To free an SFP+ plug, the cage's spring tongue must be lifted off a fixed catch. This piece does it when pulled. Datum: middle of the plug's tip, at the face away from the tongue; y rearward, z up toward the tongue. Sizes in mm.
- Catch: 2.65 wide, y 42.4 to 45, 0.65 above the plug's face at z 8.55. Nothing may stand above that face at rest.
- Housing: grooves beside the catch, x 1.33 to 3.15, floor z 7.05 from y 42.3. From y 44.45 they ramp up at 20° to z 8.1. Behind, a channel 6.3 wide with its floor at z 8.1.
- Lid: allows 5.7° of rocking about its rear edge, y 57. It stops anything wider than the channel at y 52.6; the housing does so at y 48.4. Between these stops the room is 8.8 wide. The lid's rear edge is at z 8.65.
- Travel 2.5. Two springs, 1.6 in diameter, 6.8 long when fitted, start at y 49.4, x ±1.3.
- A soft pull tab is moulded on behind y 57.6. Pull 15 N.
- Ramps are greased. 400,000 a year.

A straight pull has to become a lift in less than 2 mm of height. A single bent strip does this by rocking. I stamp it from 0.4 mm spring steel 301, with inside bend radii of four thicknesses.

The front is a fork with a 3 mm gap, which leaves 0.175 mm on each side of the catch. Each 1.5 mm tine dips to a heel in its groove and rises again to the tip. Pulled back, the heels climb the ramps and the strip tilts about the lid's rear edge. The tips are 11.9 mm from that pivot, so about 5° lifts them 1.0 mm, more than the catch's 0.65 mm.

Wings 8.5 mm wide, from y 48.4 to 50.1, stop it at both ends and give exactly 2.5 mm. Two windows hold the springs, each on tangs 0.5 mm wide and 0.7 mm long. Two 1.4 mm holes in the tail key the tab on.

The part in CadQuery (millimetres):

```python
"""SFP slider."""

import cadquery as cq

KEY_HOLE_D = 1.4
SPRING_FITTED = 6.8
SPRING_SEAT = 1.8
S_H = 8.55
S_TOP = 10.4
S_T = 0.4
S_SLIDER_W = 6
S_FORK_W = 3
S_ROOT = 48
S_TAIL_END = 61.4
S_WINGS = (48.4, 50.1)
S_WINGS_W = 8.5
S_MIDDLE = S_H - S_T / 2
S_TINE_R = 4 * S_T
S_TINE = [(42.6, 8.35), (44.05, 6.9), (46.55, S_MIDDLE), (S_TAIL_END, S_MIDDLE)]  # middle line: tip, heel, knee, tail
S_SPRING_X = 1.3
S_SPRING_Y = 49.4
S_KEY_HOLES = [(-1.4, 59.7), (1.4, 59.7)]
S_TANG_W = 0.5
S_TANG_L = 0.7


def strip(line, t, r, x0):
    """A strip, t thick and x0 to each side, along a middle line that is bent with inside radius r."""
    points = [cq.Vector(*p) for p in line]
    along = [(b - a).normalized() for a, b in zip(points, points[1:])]
    normals = [cq.Vector(-d.y, d.x) for d in along]
    normals = [normals[0], *normals, normals[-1]]
    offsets = [(m + n) * (t / 2 / (1 + m.dot(n))) for m, n in zip(normals, normals[1:])]
    upper = [p + o for p, o in zip(points, offsets)]
    lower = [p - o for p, o in zip(points, offsets)]

    body = (
        cq.Workplane("YZ")
        .workplane(offset=-x0)
        .polyline([(p.x, p.y) for p in upper + lower[::-1]])
        .close()
        .extrude(2 * x0)
    )
    for i in range(1, len(points) - 1):
        inside, outside = upper[i], lower[i]
        if normals[i].cross(normals[i + 1]).z < 0:
            inside, outside = outside, inside
        for corner, radius in ((inside, r), (outside, r + t)):
            edge = cq.selectors.NearestToPointSelector((0, corner.x, corner.y))
            body = body.edges(edge).fillet(radius)
    return body


def rounded(w, length, r, points):
    """Upright blocks with rounded corners, centred on the points."""
    return cq.Workplane("XY").pushPoints(points).rect(w, length).extrude(S_TOP).edges("|Z").fillet(r)


def each_side(x, y):
    return [(x, y), (-x, y)]


def sfp_slider_plan(tip):
    """The slider from above, with its tines ending at y = tip: fork, wings, spring windows with tangs, key holes."""
    length = SPRING_FITTED + 0.1
    tangs = (
        cq.Workplane("XY")
        .pushPoints(each_side(S_SPRING_X, S_SPRING_Y) + each_side(S_SPRING_X, S_SPRING_Y + length))
        .slot2D(2 * S_TANG_L, S_TANG_W, 90)
        .extrude(S_TOP)
    )
    key_holes = cq.Workplane("XY").pushPoints(S_KEY_HOLES).circle(KEY_HOLE_D / 2).extrude(S_TOP)
    return (
        cq.Workplane("XY")
        .center(0, (tip + S_TAIL_END) / 2)
        .rect(S_SLIDER_W, S_TAIL_END - tip)
        .extrude(S_TOP)
        .union(rounded(S_WINGS_W, S_WINGS[1] - S_WINGS[0], 0.2, [(0, sum(S_WINGS) / 2)]))
        .cut(rounded(S_FORK_W, S_ROOT, 0.6, [(0, S_ROOT / 2)]))
        .cut(rounded(SPRING_SEAT, length, 0.15, each_side(S_SPRING_X, S_SPRING_Y + length / 2)))
        .union(tangs)
        .cut(key_holes)
    )


slider = strip(S_TINE, S_T, S_TINE_R, S_WINGS_W).intersect(sfp_slider_plan(S_TINE[0][0] - 1))

result = slider
```
